Design one half of a split belt-pulley housing, 600 a year. Datum: pulley axis at the split; x toward the end plate, y up, z outward.

- Bearing, 72 × 17, in an H7 seat, from z 30 to 47, with 0.1 mm outward float; 5.6 kN toward +x.
- Pulley flanges reach radius 40, z 28.5. The belt's back runs at radius 39.3, half-width 25, teeth 2.5 high. Both strands leave along +x.
- End plate at x 58: M8 thread at y 41.5, z 54; dowel at y −50, z 42. A switch lead comes up behind this half in the plate's groove, 8 wide at z 57, and leaves at the side.
- Opposite half: its M8 screws arrive at (−46, 21) and (46, −21); its threads are at (46, 21) and (−46, −21). Shared 6 mm dowels at (−44, 38) and (44, −48) stay in this half.
- Outer face: 68 H7 pilot, four M8 on 62 square, M10 at (±42.5, 0) and (0, −42.5). A snap cap, bead 68.8, grips 11 to 13 mm deep and stops at 14.5.
- Belt guide, 15 long, 14 tall, 75 wide over both halves, roof at y 45; M5 countersunk screw from above at x 49.5, z 32.

The bearing, pilot and flange threads need accurate seats in one block, so I mill this half from 6061-T6, 114 × 110 × 64 mm, and anodise it.

The cavity has a radius of 41 mm. That clears the flanges by 1 mm and the belt's back by 1.7 mm, less than a tooth's height, so the belt can't jump. Slots 11 mm high let the strands out.

The bearing enters from the split and stops on a lip of 65 mm bore at z 47.1. At 5.6 kN its seat sees 5,600 / (72 × 17) = 4.6 MPa. Outside the lip is the pilot, 14.5 mm deep, with a 69 mm groove for the cap.

The shared dowels are pressed into 5.98 mm holes; the end plate's dowel slips into 6.02 mm. Screw heads sink 9 mm. A closed pocket under the cavity, 36 mm deep, saves mass. A side pocket, open to the end plate, is 15 mm deep and lets the switch lead out.

The model, in build123d:

```python
"""Housing half A."""

import math
from build123d import *

PITCH = {3: 0.5, 4: 0.7, 5: 0.8, 6: 1.0, 8: 1.25, 10: 1.5, 12: 1.75}  # ISO 261, coarse
CORE = {3: 2.5, 4: 3.3, 5: 4.2, 6: 5.0, 8: 6.8, 10: 8.5, 12: 10.2}  # tap drills
CLEAR = {3: 3.4, 5: 5.5, 6: 6.6, 8: 9.0, 12: 13.5}  # ISO 273, medium
SINK = {5: 11.4}  # countersink for an M5 screw
CBORE_D, CBORE_DEEP = 14, 9  # counterbore for an M8 cap screw
DRILL_POINT = 118
RUN_OUT = 3  # pitches of drilled hole under a blind thread
LEAD_IN = 0.5  # chamfer at the mouth of every fit
DOWEL_DEEP = 11
DOWEL_PRESS, DOWEL_SLIP = 5.98, 6.02  # reamers for the piece that keeps it and the piece that comes off
DOWEL_SLOT = 7  # the second dowel of each pair enters a slot along their line, so the two pitches may differ by 0.5
BEAM_L = 540
PULLEY_X = 355
PLATE_T = 27
HOUSING_IN = PULLEY_X - BEAM_L / 2 - PLATE_T
HOUSING_OUT, HOUSING_UP, HOUSING_DOWN, HALF_T, HOUSING_EDGE = 56, 50, 60, 64, 4
CAVITY_R, CAVITY_DEEP, STRAND_SLOT = 41, 29.5, 11  # it stands 1.7 off the belt's back, less than a tooth's height
PILOT_D, FLANGE_SQUARE, FLANGE_CIRCLE, FLANGE_THREAD = 68, 62, 85, 16  # drive face: pilot 68 H7, four M8, three M10
SUMP_AT, SUMP_L, SUMP_W, SUMP_DEEP = (-7, -50.5), 86, 13, 36  # a closed pocket under the cavity saves mass
CROSS_SCREW, CROSS_THREAD = (46, 21), 18
MOUNT_SCREW = (41.5, 54)
MOUNT_DOWEL = (-50, 42)  # y and z
SPLIT_DOWELS = ((-44, 38), (44, -48))
POCKET_L, POCKET_W, POCKET_DEEP, POCKET_R = 22, 16, 15, 4.5  # in the side, open to the end plate
POCKET_Z = {1: -19, -1: 22}  # by the half's hand
GUIDE_X, GUIDE_SCREW_Y = 49.5, 32
GUIDE_TOP = 45
GUIDE_ROOM_L, GUIDE_ROOM_DEEP = 21, 38
BEARING_OD = 72
BEARING_B = 17
PULLEY_W = 52
HUB_L = 4
BEARING_AT = PULLEY_W / 2 + HUB_L
CLIP_AT = BEARING_AT + BEARING_B
LIP_D, LIP_AT, LIP_TO = 65, CLIP_AT + 0.1, 49.5  # the housing's shoulder for the outer ring, with 0.1 of end float a side
CAP_GROOVE_D = 69
CAP_GROOVE_W = 2.65
CAP_GROOVE_AT = 50.5
BOTH = (-1, 1)
ON_BASE = (Align.CENTER, Align.CENTER, Align.MIN)
ON_TOP = (Align.CENTER, Align.CENTER, Align.MAX)


def turned(*points):
    """The solid that an outline of (radius, z) sweeps about z."""
    with BuildPart() as solid:
        with BuildSketch(Plane.XZ):
            with BuildLine():
                Polyline(*points, close=True)
            make_face()
        revolve(axis=Axis.Z)
    return solid.part


def point(d):
    return d / 2 / math.tan(math.radians(DRILL_POINT / 2))


def tapped(m, deep, fine=None):
    core, floor = round(m - fine, 1) if fine else CORE[m], deep + RUN_OUT * (fine or PITCH[m])
    return turned((0, 0), (m / 2, 0), (m / 2, -deep), (core / 2, -deep), (core / 2, -floor), (0, -floor - point(core)))


def dowel_drill(d):
    return round(d - 0.2, 1)


def reamed(d, deep=DOWEL_DEEP):
    pilot = dowel_drill(d) / 2
    return turned((0, 0), (d / 2 + LEAD_IN, 0), (d / 2, -LEAD_IN), (d / 2, -deep), (pilot, -deep), (pilot, -deep - 1), (0, -deep - 1 - point(2 * pilot)))


def mouth(d, size=LEAD_IN):
    return turned((0, 0), (d / 2 + size, 0), (d / 2, -size), (0, -size))


def slotted(d):
    """A dowel's slot, along x."""
    with BuildPart() as slot:
        with BuildSketch():
            SlotOverall(DOWEL_SLOT, d)
        extrude(amount=-DOWEL_DEEP)
        with BuildSketch():
            SlotOverall(DOWEL_SLOT + 2 * LEAD_IN, d + 2 * LEAD_IN)
        extrude(amount=-LEAD_IN, taper=45)
    return slot.part


def facing(at, normal):
    """A place on a face, with z out of the metal."""
    return Plane(at, z_dir=normal).location


def four(x, y):
    return [(a * x, b * y) for a in BOTH for b in BOTH]


def pair(x, y):
    return [(-x, y), (x, y)]


FLANGE_M8_AT = four(FLANGE_SQUARE / 2, FLANGE_SQUARE / 2)
FLANGE_M10_AT = [*pair(FLANGE_CIRCLE / 2, 0), (0, -FLANGE_CIRCLE / 2)]
CROSS_HEAD_AT = [(side * CROSS_SCREW[0], side * CROSS_SCREW[1]) for side in BOTH]
CROSS_THREAD_AT = [(-x, y) for x, y in CROSS_HEAD_AT]
SPLIT_DOWEL_D = {1: DOWEL_PRESS, -1: DOWEL_SLIP}
SPLIT_LINE = math.degrees(math.atan2(SPLIT_DOWELS[1][1] - SPLIT_DOWELS[0][1], SPLIT_DOWELS[0][0] - SPLIT_DOWELS[1][0]))  # from dowel to dowel, in half B
hand = 1

side, toward_plate = Plane.XY.offset(HALF_T), (hand, 0, 0)
island = CAVITY_R - STRAND_SLOT
with BuildPart() as half:
    with BuildSketch():
        with Locations((hand * (HOUSING_IN - HOUSING_OUT) / 2, (HOUSING_UP - HOUSING_DOWN) / 2)):
            Rectangle(HOUSING_IN + HOUSING_OUT, HOUSING_UP + HOUSING_DOWN)
    extrude(amount=HALF_T)
    chamfer(half.edges().filter_by(Axis.X).group_by(Axis.Z)[-1].sort_by(Axis.Y)[-1], HOUSING_EDGE)
    # pulley cavity, with a slot for each strand
    with BuildSketch():
        Circle(CAVITY_R)
        with Locations(*[(hand * HOUSING_IN / 2, way * (island + STRAND_SLOT / 2)) for way in BOTH]):
            Rectangle(HOUSING_IN, STRAND_SLOT)
    extrude(amount=CAVITY_DEEP, mode=Mode.SUBTRACT)
    with BuildSketch():
        with Locations((hand * SUMP_AT[0], SUMP_AT[1])):
            SlotOverall(SUMP_L, SUMP_W)
    extrude(amount=SUMP_DEEP, mode=Mode.SUBTRACT)
    # room for the belt guide, and the side pocket: both open to the end plate
    with BuildSketch():
        with Locations((hand * HOUSING_IN, (island + GUIDE_TOP) / 2)):
            RectangleRounded(2 * GUIDE_ROOM_L, GUIDE_TOP - island, POCKET_R)
    extrude(amount=GUIDE_ROOM_DEEP, mode=Mode.SUBTRACT)
    with BuildSketch(side):
        with Locations((hand * HOUSING_IN, POCKET_Z[hand])):
            RectangleRounded(2 * POCKET_L, POCKET_W, POCKET_R)
    extrude(amount=-POCKET_DEEP, mode=Mode.SUBTRACT)
    # the bearing's seat from inside and the drive pilot from outside, with a lip between them; the pilot has a groove for the cap
    Hole(LIP_D / 2)
    Cylinder(BEARING_OD / 2, LIP_AT, align=ON_BASE, mode=Mode.SUBTRACT)
    with Locations(facing((0, 0, CAVITY_DEEP), (0, 0, -1))):
        add(mouth(BEARING_OD), mode=Mode.SUBTRACT)
    with Locations(side):
        Cylinder(PILOT_D / 2, HALF_T - LIP_TO, align=ON_TOP, mode=Mode.SUBTRACT)
        add(mouth(PILOT_D), mode=Mode.SUBTRACT)
    with Locations((0, 0, CAP_GROOVE_AT)):
        Cylinder(CAP_GROOVE_D / 2, CAP_GROOVE_W, align=ON_BASE, mode=Mode.SUBTRACT)
    with Locations(side):
        with Locations(*FLANGE_M8_AT):
            add(tapped(8, FLANGE_THREAD), mode=Mode.SUBTRACT)
        with Locations(*FLANGE_M10_AT):
            add(tapped(10, FLANGE_THREAD), mode=Mode.SUBTRACT)
        with Locations(*CROSS_HEAD_AT):
            CounterBoreHole(CLEAR[8] / 2, CBORE_D / 2, CBORE_DEEP)
    with Locations(*[facing((x, y, 0), (0, 0, -1)) for x, y in CROSS_THREAD_AT]):
        add(tapped(8, CROSS_THREAD), mode=Mode.SUBTRACT)
    second = reamed if hand > 0 else slotted  # half B has the slot of each pair of dowels
    for (x, y), seat in zip(SPLIT_DOWELS, (reamed, second)):
        with Locations(Location((hand * x, y), SPLIT_LINE) * Rot(180, 0, 0)):
            add(seat(SPLIT_DOWEL_D[hand]), mode=Mode.SUBTRACT)
    with Locations(facing((-hand * HOUSING_OUT, *MOUNT_SCREW), (-hand, 0, 0))):
        CounterBoreHole(CLEAR[8] / 2, CBORE_D / 2, CBORE_DEEP)
    with Locations(Plane((hand * HOUSING_IN, *MOUNT_DOWEL), x_dir=(0, 0, 1), z_dir=toward_plate)):
        add(second(DOWEL_SLIP), mode=Mode.SUBTRACT)
    with Locations(facing((hand * GUIDE_X, HOUSING_UP, GUIDE_SCREW_Y), (0, 1, 0))):
        CounterSinkHole(CLEAR[5] / 2, SINK[5] / 2, HOUSING_UP - GUIDE_TOP + 1, 90)

result = half.part
```
